The box for an arm's air controls, hung on its mast. Datum: middle of the rear face; x right, y up, z outward.

- Mounting: four M8 screws at x ±80, y ±160 pass a 290 × 400 × 6 mm valve plate, then the box, into the mast. They carry plate and valves, 10 kg.
- Two M6 studs in that plate, at x 128, y ±152, reach 0.5 mm beyond the rear face.
- Valves reach z 108.
- Door: 310 × 430 mm, meets the box at z 119. Two hinges on the left at y ±140, each with two 2.9 mm tapping screws 26 mm apart at z 111.5.
- M20 fittings: top x −132, −97, 88; bottom x 88; left y −15, all at z 60; right y 78, z 65.
- M14 fittings: top x −59, z 60, and x −97 and −72, z 94; bottom x −92, z 60.

Indoors, paper dust. 150 a year.

The screws clamp the valve plate straight through to the mast, so the box carries only itself, its fittings and the door. Steel sheet of 1.5 mm is enough.

At 150 a year a press tool would not pay. The box is one laser-cut blank, folded up on four sides to 310 × 430 × 119 mm. The corners are relieved for the bends and left 0.3 mm open, so nothing needs welding, and the whole is powder coated.

All holes are cut in the flat: 20.5 and 14.5 mm for the fittings, 9 mm for the M8 screws and to clear the two studs, and 2.3 mm for the tapping screws to cut their own thread.

The model, in build123d:

```python
"""Cabinet."""

import math
from build123d import *

def sin(degrees):
    return math.sin(math.radians(degrees))


def cos(degrees):
    return math.cos(math.radians(degrees))


def corners(x, y):
    return [(-x, -y), (x, -y), (x, y), (-x, y)]


CLEAR = {3: 3.4, 4: 4.5, 5: 5.5, 6: 6.6, 8: 9, 10: 11, 12: 13.5, 16: 18}
SHEET = 1.5
CABINET = (310, 430, 119)
CABINET_SCREWS = corners(80, 160)
LATCHES = [(128, 152), (128, -152)]
HINGES = (140, -140)
HINGE_SCREWS = corners(13, 7.5)
PORT_Z = 60
TOP_LARGE, TOP_SMALL, BOTTOM_LARGE, BOTTOM_SMALL = (-97, -132, 88), [(-97, 94), (-59, PORT_Z), (-72, 94)], 88, -92
HOOD_AT = (78, 65)
LARGE, SMALL = (20, 1.5), (14, 1)  # threads of bulkhead fittings and panel valves
LOWERING_AT = (-15, PORT_Z)  # hand valve in the left wall
HIGH = (Align.CENTER, Align.CENTER, Align.MAX)
X, Y, Z = Vector(1, 0, 0), Vector(0, 1, 0), Vector(0, 0, 1)


def facing(point, way, x_way=None):
    """A place at the point whose z looks along the way."""
    way = Vector(way)
    return Plane(Vector(point), x_way or (Y if abs(way.X) > 0.99 else X - way * way.X), way).location


def on(points, z=0, way=1):
    """Places at the points of a pattern on a level face that looks up (1) or down (-1)."""
    return [facing((x, y, z), Z * way) for x, y in points]


def block(x, y, z, mode=Mode.ADD):
    """A block between two values on each axis."""
    with Locations((sum(x) / 2, sum(y) / 2, sum(z) / 2)):
        Box(abs(x[1] - x[0]), abs(y[1] - y[0]), abs(z[1] - z[0]), mode=mode)


def holes(places, diameter, depth):
    with Locations(*places):
        Cylinder(diameter / 2, depth, align=HIGH, mode=Mode.SUBTRACT)


def bend_section(plane, at, thickness):
    """A square bend with an inside radius of one thickness, whose flat ends at the given place."""
    with BuildSketch(plane) as section:
        with Locations((at, 2 * thickness)):
            Circle(2 * thickness)
            Circle(thickness, mode=Mode.SUBTRACT)
            Rectangle(2 * thickness, 2 * thickness, align=(Align.MIN, Align.MAX), mode=Mode.INTERSECT)
    return section.sketch


def tray_span(size, thickness, sides, side, margin):
    """From where to where a wall of a tray runs: it stays the margin short of each neighbouring wall's outside."""
    half = size[1 if side % 180 == 0 else 0] / 2
    return [way * (half - margin * ((side + way * 90) % 360 in sides)) for way in (-1, 1)]


def tray(size, thickness, sides=(0, 90, 180, 270)):
    """A folded tray on z = 0 with walls toward the given angles. Its corners are relieved and left 0.3 open."""
    block(tray_span(size, thickness, sides, 270, 2 * thickness), tray_span(size, thickness, sides, 0, 2 * thickness), (0, thickness))
    for side in sides:
        out = size[0 if side % 180 == 0 else 1] / 2
        bend, wall = tray_span(size, thickness, sides, side, 2 * thickness), tray_span(size, thickness, sides, side, thickness + 0.3)
        extrude(bend_section(Plane(Rot(0, 0, side) * facing((0, bend[1], 0), -Y)), out - 2 * thickness, thickness), bend[1] - bend[0])
        with Locations(Rot(0, 0, side)):
            block((out - thickness, out), wall, (2 * thickness, size[2]))


def wall_places(size, side, points):
    """Places on the outside of a tray's wall, from (along x or y, height)."""
    way = Vector(round(cos(side)), round(sin(side)), 0)
    return [facing((way.X * size[0] / 2 + abs(way.Y) * u, way.Y * size[1] / 2 + abs(way.X) * u, z), way) for u, z in points]


CABINET_LARGE = wall_places(CABINET, 90, [(x, PORT_Z) for x in TOP_LARGE]) + wall_places(CABINET, 270, [(BOTTOM_LARGE, PORT_Z)]) + wall_places(CABINET, 0, [HOOD_AT])
CABINET_LARGE += wall_places(CABINET, 180, [LOWERING_AT])
CABINET_SMALL = wall_places(CABINET, 90, TOP_SMALL) + wall_places(CABINET, 270, [(BOTTOM_SMALL, PORT_Z)])

with BuildPart() as cabinet:
    tray(CABINET, SHEET)
    holes(on(CABINET_SCREWS + LATCHES, SHEET), CLEAR[8], SHEET)
    holes(CABINET_LARGE, LARGE[0] + 0.5, SHEET)
    holes(CABINET_SMALL, SMALL[0] + 0.5, SHEET)
    holes(wall_places(CABINET, 180, [(y + u, CABINET[2] + v) for y in HINGES for u, v in HINGE_SCREWS if v < 0]), 2.3, SHEET)

result = cabinet.part
```
